This part presses the toothed side of an AT10 belt, 16 mm wide, up against a carrier 60 mm long and 36 mm wide, and must hold it against a pull of 1,160 N. With heights from the carriage's underside and lengths from the carrier's inner end, the carrier's seats lie at 2 mm on both sides of the belt, the belt's tooth land at 4.7 mm, M4 threads at 10 and 45 mm, 12.5 mm off centre, and two stops begin at 53 mm and reach down to 0.2 mm. A fixed rail passes 7.5 mm below the datum; 600 clamps are needed a year, and a belt end must come out undamaged when it is refitted.

Teeth hold better than friction, so the clamp has the belt's own profile. Its 60 mm length takes six teeth at 193 N each, about 1.65 MPa at their roots. A pull test should confirm the grip.

The toothed section is extruded in 6063-T6 and sawn into pieces 36 mm wide. Milling then lowers both sides to the carrier's seats and leaves a 16 mm toothed strip in the middle. The gaps are 5.4 mm wide at the floor, so the belt's 5 mm tooth tips drop in without being cut.

At 53 mm the sides step down by 2 mm. These shoulders bear on the carrier's stops and take the pull. Countersunk heads have no play, even over 4.5 mm holes, so the screws take it first if the shoulders stand a little off the stops; at 290 N each, about 37 MPa in an M4 core, they can bear it. Their heads are countersunk into an underside at -3.5 mm, which clears the rail by 4 mm. The underside slopes up over the last 9 mm.

The part in CadQuery (millimetres):

```python
"""Belt clamp."""

import cadquery as cq
from math import radians, tan

CLEAR = {4: 4.5, 5: 5.5}  # clearance holes, ISO 273
DIE_R = 0.5
BLOCK_H = 66
HUB_Z = BLOCK_H / 2
BELT_PITCH = 10
BELT_W = 16
TOOTH_H = 2.5
FLANK = 25
PULLEY_D = 55.45
GAP_W = 5.4
PLATE_Z = 56
LAND_Z = HUB_Z + PULLEY_D / 2 - PLATE_Z  # the belt's land between its teeth
TAIL_W = 36
TAIL_Z = 2
GRIPPED = 6  # teeth: all that the carrier's length holds
TAIL_L = GRIPPED * BELT_PITCH
HOOK_X, HOOK_Z, HOOK_R, HOOK_GAP = 53, 0.2, 3, 0.2  # the belt pulls the clamp's shoulders against the carrier's two stops, here called hooks
TENSION_Y = 12.5
CLAMP_Z, CLAMP_NOSE, NOSE_Z = -3.5, 9, -1
CLAMP_SCREW = 4
SINK_D = 9
CLAMP_HOLES = [(x, y) for x in (10, 45) for y in (-TENSION_Y, TENSION_Y)]


def mirrored(points):
    """An outline from its half at +x."""
    return points + [(-x, y) for x, y in reversed(points)]


def flanked(tip, height, at=0.0):
    """A belt tooth, or the gap for one: its tip lies on y = at, and it widens upward."""
    return mirrored([(tip / 2 + height * tan(radians(FLANK)), at + height), (tip / 2, at)])


def clamp_section():
    points = [(0, CLAMP_Z), (TAIL_L - CLAMP_NOSE, CLAMP_Z), (TAIL_L, NOSE_Z), (TAIL_L, LAND_Z)]
    for k in reversed(range(GRIPPED)):
        points += [((k + 0.5) * BELT_PITCH + x, z) for x, z in flanked(GAP_W, TOOTH_H, LAND_Z - TOOTH_H)]
    return points + [(0, LAND_Z)]


# Cut from toothed section; x runs outward from the carrier's inner end, z up from the carriage's underside
clamp = (
    cq.Workplane("XZ")
    .polyline(clamp_section())
    .close()
    .extrude(TAIL_W / 2, both=True)
    .edges("|Y")
    .fillet(DIE_R)
)

# the carrier's seat, on each side of the teeth
seat = (
    cq.Workplane("XY", origin=(0, 0, TAIL_Z))
    .pushPoints([(TAIL_L / 2, side * (BELT_W + TAIL_W) / 4) for side in (-1, 1)])
    .rect(TAIL_L, (TAIL_W - BELT_W) / 2)
    .extrude(LAND_Z)
)

# a step for each hook
steps = (
    cq.Workplane("XY", origin=(0, 0, HOOK_Z - HOOK_GAP))
    .pushPoints([(HOOK_X + TAIL_W / 2, side * (BELT_W + TAIL_W) / 2) for side in (-1, 1)])
    .rect(TAIL_W, TAIL_W)
    .extrude(LAND_Z)
    .edges("|Z")
    .fillet(HOOK_R)
)

result = (
    clamp.cut(seat)
    .cut(steps)
    .faces("<Z")
    .workplane(origin=(0, 0, CLAMP_Z))
    .pushPoints(CLAMP_HOLES)
    .cskHole(CLEAR[CLAMP_SCREW], SINK_D, 90)
)
```
